Please design the gear that carries the drive from a robot's motor pinion across to its crankshaft wheel.

Your gear's axis is the datum. The pinion is 16 mm away on one side: 8 teeth, 10.4 mm over the tips, 7.8 mm wide. The wheel is 32 mm away on the other: 40 teeth, 42.7 mm over the tips, 3.8 mm wide, in the middle of the layer. Both are acetal, module 1, 20° pressure angle, with a profile shift of +0.35.

The gear is keyed on a cross axle, 4.7 mm across with 1.84 mm ribs and 0.8 mm fillets. It has an 8 mm layer between two beams. It turns at 50 rpm, dry, in both directions, with up to 17.5 N on a tooth. Pupils may reuse it, so it should also take 4.8 mm snap pins at (±4, ±4) mm, from either face. Their flange, 5.9 mm across, sinks 0.75 mm into one face, and their 5.5 mm barbs open 0.8 mm under the other. 40,000 a year.

The centre distances fix 24 teeth. Both neighbours are shifted by +0.35, so this gear takes −0.35 to keep those distances, which makes it 25.3 mm over the tips.

It meshes with acetal on both sides. Acetal on acetal wears badly when dry, so I mould it in nylon, PA6. The teeth are 3.8 mm wide like the wheel's. Leaving out the radius at its root, a tooth is 1.36 mm thick there, 2.25 mm under the tip, so 17.5 N at the tip gives 6 × 17.5 × 2.25 / (3.8 × 1.36²) = 34 MPa there. Moist PA6 yields at about 45 MPa, so the tooth holds, but sharp corners at its root would start cracks. I round them to a 0.3 mm radius; both neighbours' tips clear it.

A solid disc would sink and pull the teeth out of round, so the middle is a 1.4 mm web. A 7 mm boss surrounds the cross hole and each of the four pin holes. The middle one is 7.8 mm long, the outer four 6.2 mm. The outer four run into the middle one and reach the rim, so they also work as spokes. The middle one's length holds the gear in place between the beams. Nibs in the cross hole grip the axle. The mould parts at half width.

The snap pins need room at both faces: in plain holes through 7.8 mm bosses, a pin's flange would stand 1.5 mm out instead of 0.75 mm, and its barbs would stay squeezed in the hole. So the outer four bosses end 0.8 mm lower than the middle one on both faces, with a 6.2 mm seat round each hole that cuts equally deep into the middle boss, and a 0.3 mm chamfer at each mouth. The rest of the middle boss stays 7.8 mm long and still holds the gear in place.

The part in build123d (millimetres):

```python
"""Idler gear."""

import math
from build123d import *

PITCH = 8
BEAM_T = 7.8
HOLE_D = 4.9
HOLE_BOSS_D = 7
CBORE_D, CBORE_H = 6.2, 0.8  # seats for the snap pins' flanges and barbs
LEAD_IN = 0.3
AXLE_D = 4.7
AXLE_FILLET = 0.8
CROSS_D, CROSS_SLOT = 4.68, 1.82
NIB_R, GRIP = 0.8, 0.2  # nibs are this much tighter than their shaft
MODULE = 1
IDLER_TEETH = 24
PRESSURE_ANGLE = 20
PROFILE_SHIFT, BACKLASH = 0.35, 0.2  # plus on pinion and wheel, minus on the idler
TOOTH_ROOT_R = 0.3  # a sharp corner would start cracks
WHEEL_FACE = 3.8
IDLER_RIM_D = 17.4
WHEEL_WEB = 1.4
GAP = 0.1


def cross(diameter, rib, corner=0):
    with BuildSketch() as section:
        Rectangle(2 * diameter, rib)
        Rectangle(rib, 2 * diameter)
        if corner:
            fillet(section.vertices().sort_by_distance((0, 0, 0))[:4], corner)
        Circle(diameter / 2, mode=Mode.INTERSECT)
    return section.sketch


def cross_bore(grow=0):
    return cross(CROSS_D + 2 * grow, CROSS_SLOT + 2 * grow, AXLE_FILLET - grow)


def cross_mouth():
    """The lead-in of a cross hole that runs down from z = 0."""
    with BuildPart() as mouth:
        with BuildSketch():
            add(cross_bore(LEAD_IN))
        extrude(amount=LEAD_IN + GAP, dir=(0, 0, -1), taper=45)
    return mouth.part


def both_faces(length):
    return Location((0, 0, length / 2)), Location((0, 0, -length / 2), (180, 0, 0))


def round_mouth(diameter):
    """The lead-in of a round hole that runs down from z = 0."""
    with BuildPart() as mouth:
        Cone(diameter / 2 - LEAD_IN, diameter / 2 + LEAD_IN, 2 * LEAD_IN, align=(Align.CENTER, Align.CENTER, Align.MAX))
    return mouth.part


def nibbed(section, shaft_d, count):
    """A hole of this section along Z, with nibs at z = 0 that grip its shaft."""
    with BuildPart() as cutter:
        with BuildSketch():
            add(section)
        extrude(amount=BEAM_T, both=True)
        with PolarLocations((shaft_d - GRIP) / 2 + NIB_R, count):
            Sphere(NIB_R, mode=Mode.SUBTRACT)
    return cutter.part


def cross_hole(length=BEAM_T):
    with BuildPart() as cutter:
        add(nibbed(cross_bore(), AXLE_D, 4))
        with Locations(*both_faces(length)):
            add(cross_mouth())
    return cutter.part


def gear_outline(teeth, shift, tip_r):
    """Involute teeth, the first on +X."""
    alpha = math.radians(PRESSURE_ANGLE)
    pitch_r = MODULE * teeth / 2
    base_r, root_r = pitch_r * math.cos(alpha), pitch_r + MODULE * (shift - 1.25)
    involute = lambda a: math.tan(a) - a
    at_base = (MODULE * (math.pi / 2 + 2 * shift * math.tan(alpha)) - BACKLASH / 2) / (2 * pitch_r) + involute(alpha)
    start_r = max(base_r, root_r)
    flank = [(r, at_base - involute(math.acos(min(base_r / r, 1)))) for r in (start_r, (start_r + tip_r) / 2, tip_r)]
    with BuildSketch() as outline:
        with BuildLine():
            for k in range(teeth):
                point = lambda r, a: Vector(r, 0).rotate(Axis.Z, 360 * k / teeth + math.degrees(a))
                for way in (-1, 1):
                    ThreePointArc(*[point(r, way * a) for r, a in flank])
                    if start_r > root_r:
                        Line(point(root_r, way * at_base), point(start_r, way * at_base))
                Line(point(tip_r, -flank[2][1]), point(tip_r, flank[2][1]))
                Line(point(root_r, flank[0][1]), point(root_r, 2 * math.pi / teeth - flank[0][1]))
        make_face()
        fillet([corner for corner in outline.vertices() if math.hypot(corner.X, corner.Y) < root_r + GAP], TOOTH_ROOT_R)
    return outline.sketch


def quartered(*spots):
    """Points in half pitches, mirrored into all four quarters."""
    return [(a * u * PITCH / 2, b * v * PITCH / 2) for u, v in spots for a in (1, -1) for b in (1, -1)]


teeth = IDLER_TEETH
shift = -PROFILE_SHIFT
rim_d = IDLER_RIM_D
keyed = [(0, 0)]
plain = quartered((1, 1))

with BuildPart() as gear:
    with BuildSketch():
        add(gear_outline(teeth, shift, MODULE * (teeth / 2 + 1 + shift)))
        Circle(rim_d / 2, mode=Mode.SUBTRACT)
    extrude(amount=WHEEL_FACE / 2, both=True)
    Cylinder(rim_d / 2, WHEEL_WEB)
    # The pin holes' bosses end at their seats, which cut equally deep into the middle boss
    with BuildSketch():
        with Locations(*plain):
            Circle(HOLE_BOSS_D / 2)
    extrude(amount=BEAM_T / 2 - CBORE_H, both=True)
    with BuildSketch():
        with Locations(*keyed):
            Circle(HOLE_BOSS_D / 2)
        with Locations(*plain):
            Circle(CBORE_D / 2, mode=Mode.SUBTRACT)
    extrude(amount=BEAM_T / 2, both=True)
    with Locations(*plain):
        Hole(HOLE_D / 2)
    with Locations(*[Location((x, y, 0)) * face for x, y in plain for face in both_faces(BEAM_T - 2 * CBORE_H)]):
        add(round_mouth(HOLE_D), mode=Mode.SUBTRACT)
    with Locations(*keyed):
        add(cross_hole(), mode=Mode.SUBTRACT)

result = gear.part
```
